- Shuts a steel casing against water where four insulated wires pass through.
- The casing's bore is 28.4 x 44.4 mm, corner radius 0.8 mm. Its edge slides over this part in assembly.
- On one side stands the end of a plastic spigot with a clear opening of 22 x 40.5 mm. On the other is the end of a steel box, 26 x 42 mm inside. The two ends are 2 mm apart.
- The wires are about 6 mm across, in a row along the bore's long side at 9 mm pitch, centred 7.4 mm behind the middle.
- The wires may tug lightly when the hose beyond the spigot is bent.
- IP55; 20,000 a year.

Two seals are needed here, one to the casing and one to each wire, and a single EPDM moulding gives both.

A plate 2 mm thick fills the space between spigot and steel box, so both ends hold it in place. Its rim is 29.2 x 45.2 mm at the crest, 0.4 mm over the bore on each side. The rim slopes down on both faces to less than the bore, so the casing's edge rides up it without cutting.

2 mm of rubber is little to hold a wire, so the middle thickens to 6 mm. That body is 21.6 x 40 mm and reaches 2 mm into the openings on either side. The four holes are 5.2 mm, tight on 6 mm insulation, and grip along the full 6 mm. I compression mould it, parted beside the rim's crest so that no flash crosses the seal.

The model, in FreeCAD:

```python
"""Tongue grommet. Shuts the casing between plastic spigot and steel box, and grips the four live wires.

The origin is the middle of the bore and of the plate's thickness. Z runs along the casing, Y along the bore's long side, and +X points behind.
"""

import FreeCAD as App
import Part
from FreeCAD import Vector

CASE_W, CASE_H, CASE_T, CASE_R = 30, 46, 0.8, 0.8
PLAY = 0.2
CASE_BORE = CASE_W - 2 * CASE_T, CASE_H - 2 * CASE_T
PLUG_H = CASE_BORE[1] - 2 * PLAY
WALL = 2
THROAT_W = 22
POLES, PITCH = ("L1", "L2", "L3", "N"), 9
POLE_Y = 4.5  # behind the middle: axis of the 3 mm rods that the wires are welded to; the wires lie at CARRIER_WIRE
STUB_D = 3
WIRE_RISE = 4.4
BEAD, BEAD_CREST, BEAD_LEAD, SQUEEZE = 2, 0.4, 0.55, 0.4
TONGUE_GROMMET_T = 6
GROMMET_HOLE = 5.2
CARRIER_WIRE = POLE_Y - STUB_D / 2 + WIRE_RISE
POLE_ROW = [(k - (len(POLES) - 1) / 2) * PITCH for k in range(len(POLES))]


def rounded_rectangle(width, height, radius, z):
    """A closed wire around the Z axis, at height z."""
    x, y = width / 2 - radius, height / 2 - radius
    centres = [(x, y), (-x, y), (-x, -y), (x, -y)]
    arcs = [
        Part.makeCircle(radius, Vector(cx, cy, z), Vector(0, 0, 1), 90 * k, 90 * (k + 1))
        for k, (cx, cy) in enumerate(centres)
    ]
    edges = []
    for k, arc in enumerate(arcs):
        following = arcs[(k + 1) % 4]
        edges += [arc, Part.makeLine(arc.Vertexes[-1].Point, following.Vertexes[0].Point)]
    return Part.Wire(edges)


def bead():
    """A plate that seals in a casing; both flanks of its rim are ramps for the casing's edge."""
    sections = []
    for z, low in ((-BEAD, BEAD_LEAD), (-BEAD_CREST, 0), (BEAD_CREST, 0), (BEAD, BEAD_LEAD)):
        width, height = [size + 2 * (SQUEEZE - low) for size in CASE_BORE]
        sections.append(rounded_rectangle(width, height, CASE_R + SQUEEZE - low, z / 2))
    return Part.makeLoft(sections, True, True)


throat = Part.Face(
    rounded_rectangle(THROAT_W - 2 * PLAY, PLUG_H - 2 * WALL, 1, -TONGUE_GROMMET_T / 2)
).extrude(Vector(0, 0, TONGUE_GROMMET_T))
part = bead().fuse(throat).removeSplitter()

holes = [
    Part.makeCylinder(GROMMET_HOLE / 2, TONGUE_GROMMET_T, Vector(CARRIER_WIRE, y, -TONGUE_GROMMET_T / 2))
    for y in POLE_ROW
]
result = part.cut(holes)
Part.show(result)
```
